- Holds the folded mouth of a plastic waste bag on a tubular ring behind a cleaning trolley.
- Ring: chromed tube, 18 mm across. The clip goes on from outside the ring, over one or more layers of film.
- Place: its grip sits on a straight 31 mm long, between the edge of a flat strap and the start of a bend. Nothing may reach over the strap.
- Hold: about 20 N of pinch, so that a bag partly carried by a shelf below doesn't slip.
- Put on and taken off by a gloved thumb at every bag change, without tools and without tearing the film.
- Wet, with disinfectant about.
- Four per trolley: 20,000 a year.

A C that snaps over the tube needs no hinge or spring. It is acetal, which springs back after repeated opening and slides on chrome. Chlorine bleach and strong acids attack it, so disinfectants of that kind must be rinsed off the clip.

At its middle the bore is 17.8 mm, 0.2 mm tight on the bare 18 mm tube. The film then springs it open for the pinch, estimated at 21 N over one layer of 0.05 mm and 28 N over two. A bore of 17.91 mm, just tight on the tube, would give 20 N over two layers but only about 13 N over one, which is too little. The mouth is 16.9 mm there, so the lips must open 1.1 mm to pass the tube. They flare by 25 degrees to lead it in.

The wall is 3 mm and the grip 22 mm long, which fits the 31 mm straight. One lip has a thumb tab, 10 mm wide, to peel the clip off. The other ends in a 3 mm round bead, 32 mm long, to keep the film off the lip's end. The bead overhangs the grip by 5 mm at each end, so the grip must sit 5 to 9 mm from the strap. The bead then clears the strap and runs past the start of the bend, about 1 mm off the tube.

The edges where the flares meet the bore rub over the film whenever the clip goes on or off, and could tear it if they were sharp. They are rounded by 0.5 mm, and so are the rims of the bead's ends.

It is moulded in one piece, parting across the middle of its length. The outside and the bore both have draft from that plane, so it leaves the tool without a slide.

The part in CadQuery (millimetres):

```python
"""Bag clip. A C that opens toward +x, with a flared mouth as a lead-in: a thumb tab on one lip, a bead along the other."""

from math import asin, cos, degrees, radians, sin, tan
import cadquery as cq

CLIP_LONG = 22
CLIP_WALL = 3
CLIP_FLARE = 25
CLIP_TAB, CLIP_TAB_W, CLIP_BEAD_LONG = 11, 10, 32
CLIP_BORE, CLIP_MOUTH = 17.8, 16.8  # tight on the bare ring; one layer of the bag's film springs it open to about 21 N
CLIP_ROUND = 0.5  # on the edges that could tear the film; it widens the mouth to 16.9
DRAFT = 1


def polar(at, r, angle):
    return at[0] + r * cos(radians(angle)), at[1] + r * sin(radians(angle))


r = CLIP_BORE / 2
mouth = degrees(asin(CLIP_MOUTH / CLIP_BORE))
x, y = polar((0, 0), r, mouth)


def section(plane, inset):
    """The C's outline drawn on the workplane, drawn in by the inset; its inner edge lies within the bore."""
    rim, nose = r + CLIP_WALL, CLIP_WALL / 4
    # centre of the lip's rounding, tangent to the rim and to the flare
    height = r * sin(radians(mouth - CLIP_FLARE)) + nose
    angle = CLIP_FLARE + degrees(asin(height / (rim - nose)))
    centre = polar((0, 0), rim - nose, angle)

    inner = polar(polar((x, y), -2, CLIP_FLARE), inset, CLIP_FLARE + 90)
    flare = polar(centre, nose - inset, CLIP_FLARE - 90)
    tip = polar(centre, nose - inset, (angle + CLIP_FLARE - 90) / 2)
    outer = polar((0, 0), rim - inset, angle)
    return (
        plane.moveTo(*inner)
        .lineTo(*flare)
        .threePointArc(tip, outer)
        .threePointArc((inset - rim, 0), (outer[0], -outer[1]))
        .threePointArc((tip[0], -tip[1]), (flare[0], -flare[1]))
        .lineTo(inner[0], -inner[1])
        .close()
    )


# the upper half, narrowing from the parting plane by the mould's draft
ring = section(cq.Workplane("XY"), 0).workplane(offset=CLIP_LONG / 2)
ring = section(ring, CLIP_LONG / 2 * tan(radians(DRAFT))).loft(ruled=True)

tab = (
    cq.Workplane("XY", origin=(CLIP_TAB / 2 - 1, -CLIP_WALL / 2, 0))
    .placeSketch(cq.Sketch().rect(CLIP_TAB, CLIP_WALL - 0.8).vertices().fillet(0.8))
    .extrude(CLIP_TAB_W / 2, taper=DRAFT)
    .rotate((0, 0, 0), (0, 0, 1), -CLIP_FLARE)
    .translate((x, -y, 0))
)
bead = (
    cq.Workplane("XY", origin=(CLIP_WALL - 0.5, CLIP_WALL / 2 - 0.2, 0))
    .circle(CLIP_WALL / 2)
    .extrude(CLIP_BEAD_LONG / 2, taper=DRAFT)
    .faces(">Z")
    .edges()
    .fillet(CLIP_ROUND)
    .rotate((0, 0, 0), (0, 0, 1), CLIP_FLARE)
    .translate((x, y, 0))
)
bore = cq.Workplane(obj=cq.Solid.makeCone(r, r + 0.11, CLIP_LONG / 2))

# the edges where the flares meet the bore are rounded before the half is mirrored
half = ring.union(tab).union(bead).cut(bore)
flare_edges = cq.selectors.BoxSelector((x - 0.5, -y - 0.5, 0), (x + 0.5, y + 0.5, CLIP_LONG / 2))
clip = half.edges(flare_edges).fillet(CLIP_ROUND).mirror("XY", union=True)

result = clip
```
